- This plate collects the torque of three planet gears and drives a wheel shaft: 22.5 N m at the peak, 24 rpm, in grease.
- Datum: its face toward the wheel, z = 0.
- Shaft end: from z = 0 to 7.6, diameter 12.005, with three flutes of radius 4.3 centred on a 7.9 radius, 120° apart. The lobes' corners have radius 0.6.
- Planet pins: three, 5 × 17, hardened, on the flutes' centres. The planets run from z = 7.9 to 17.9 and the pins must end before 17.9.
- Each pin takes 949 N at z = 12.9.
- Room: a tube of 26 bore around it, up to z = 7.55; from z = 7.6 on, a ring gear of 25.6 bore with a 0.2 chamfer; a circlip ends at z = -0.4.
- Needed: 20,000 a year.

The pins stand out on one side only, so their grip sets the thickness. At 7.8 thick each pin is held over 6.5 between its chamfer and the hole's lead-in, and the edge pressure at 949 N is about 260 MPa. A 4.6 plate would hold 3.3 and see about 780 MPa, around the yield of tempered steel. Hence 7.8, in 42CrMo4.

The plate is turned to 25.4, which clears the tube by 0.3; its chamfered rim clears the ring gear by 0.28. The pin holes are drilled and reamed to 4.985. Each keeps a coned floor, 0.6 thick where the pin's end lands and 0.3 at the edge of its 3 mm vent, so a pin is pressed to a stop, ends at z = 17.6, and lets its air out.

The socket is milled and then broached to the shaft's three lobes, 0.02 tight, so it drives without play. Its noses reach into the flutes and leave 1.8 of steel round each pin. Chamfers of 0.3 on the noses start the press.

The model, in FreeCAD:

```python
"""Output carrier."""

import FreeCAD as App
import Part
from FreeCAD import Vector
from math import acos, cos, pi, radians, sin, tan

EDGE = 0.3
PRESS = 0.02
PIN_PRESS = 0.015
JOURNAL_FIT = 0.005
SEAT_D = 12
FLUTE_R = 4.3
LOBE_R = 0.6
DRIVE_LEAD = 0.4
PLANETS = 3
GAP = 0.1  # the socket's corners are this much sharper than the shaft's
OUTPUT_CARRIER_D = 25.4
OUTPUT_CARRIER_T = 7.8
PIN_FLOOR, PIN_VENT, PIN_LEAD_IN = 0.6, 0.6, 0.2  # under a planet pin; its vent, as a share of the pin
ORBIT = 7.9
PIN_D = 5
ORIGIN, Z_AXIS = Vector(0, 0, 0), Vector(0, 0, 1)


def turned(points):
    """Revolves a half section of (diameter, z) points about Z."""
    corners = [Vector(d / 2, 0, z) for d, z in points]
    return Part.Face(Part.makePolygon(corners + corners[:1])).revolve(ORIGIN, Z_AXIS, 360)


def ring_section(bore, outside, width, inner_edge, outer_edge):
    """Half section of a plain ring with chamfered edges."""
    i, o = inner_edge, outer_edge
    inside = [(bore + 2 * i, width), (bore, width - i), (bore, i), (bore + 2 * i, 0)]
    return inside + [(outside - 2 * o, 0), (outside, o), (outside, width - o), (outside - 2 * o, width)]


def drill_point(d):
    return d / 2 / tan(radians(59))


def blind_hole(d, depth):
    """A drilled hole from z = 0 up, with the drill's point."""
    return turned([(0, 0), (d, 0), (d, depth), (0, depth + drill_point(d))])


def pin_hole_depth(d, reach):
    """The full diameter's depth at which a pin that goes in so far seats on the drill's cone."""
    return reach - drill_point(d / 5)


def drive_lobes(tight=0.0, corner=LOBE_R):
    """The shaft end's circle less three flutes; the lobes between them carry the torque on nearly radial flanks."""
    r = (SEAT_D + JOURNAL_FIT - tight) / 2
    flute_r = FLUTE_R + tight / 2

    # the corner arc touches the circle from inside and the flute from outside
    reach = r - corner
    angle = acos((reach**2 + ORBIT**2 - (flute_r + corner)**2) / (2 * reach * ORBIT))
    direction = Vector(cos(angle), sin(angle), 0)
    flute = Vector(ORBIT, 0, 0)
    center = direction * reach
    to_flute = (flute - center).normalize()
    on_circle = direction * r
    on_flute = center + to_flute * corner
    middle = center + (direction + to_flute).normalize() * corner

    def mirrored(p):
        return Vector(p.x, -p.y, 0)

    pitch = 2 * pi / PLANETS
    next_corner = Vector(r * cos(pitch - angle), r * sin(pitch - angle), 0)
    lobe_middle = Vector(r * cos(pitch / 2), r * sin(pitch / 2), 0)
    arcs = [
        Part.Arc(mirrored(on_circle), mirrored(middle), mirrored(on_flute)).toShape(),
        Part.Arc(mirrored(on_flute), Vector(ORBIT - flute_r, 0, 0), on_flute).toShape(),
        Part.Arc(on_flute, middle, on_circle).toShape(),
        Part.Arc(on_circle, lobe_middle, next_corner).toShape(),
    ]
    edges = [arc.rotated(ORIGIN, Z_AXIS, 360 / PLANETS * n) for n in range(PLANETS) for arc in arcs]
    return Part.Face(Part.Wire(edges))


def drive_socket():
    return drive_lobes(PRESS, LOBE_R - GAP)


def output_carrier_section():
    return ring_section(2 * (ORBIT - FLUTE_R) - 0.2, OUTPUT_CARRIER_D, OUTPUT_CARRIER_T, DRIVE_LEAD, EDGE)


def pin_seat_depth(thickness):
    return pin_hole_depth(PIN_D, thickness - PIN_FLOOR)


section = output_carrier_section()
socket = drive_socket()

thickness, bore = OUTPUT_CARRIER_T, PIN_D - PIN_PRESS
plate = turned(section).cut(socket.extrude(Vector(0, 0, thickness)))

pin_hole = blind_hole(bore, pin_seat_depth(thickness)).rotated(ORIGIN, Vector(1, 0, 0), 180)
pin_hole = pin_hole.translated(Vector(ORBIT, 0, thickness))
vent = Part.makeCylinder(PIN_VENT * PIN_D / 2, thickness, Vector(ORBIT, 0, 0))
lead_in = Part.makeCone(bore / 2 - PIN_LEAD_IN, bore / 2 + PIN_LEAD_IN, 2 * PIN_LEAD_IN,
                        Vector(ORBIT, 0, thickness - 2 * PIN_LEAD_IN))
for n in range(PLANETS):
    for tool in (vent, pin_hole, lead_in):
        plate = plate.cut(tool.rotated(ORIGIN, Z_AXIS, 360 / PLANETS * n))

result = plate.removeSplitter()
Part.show(result)
```
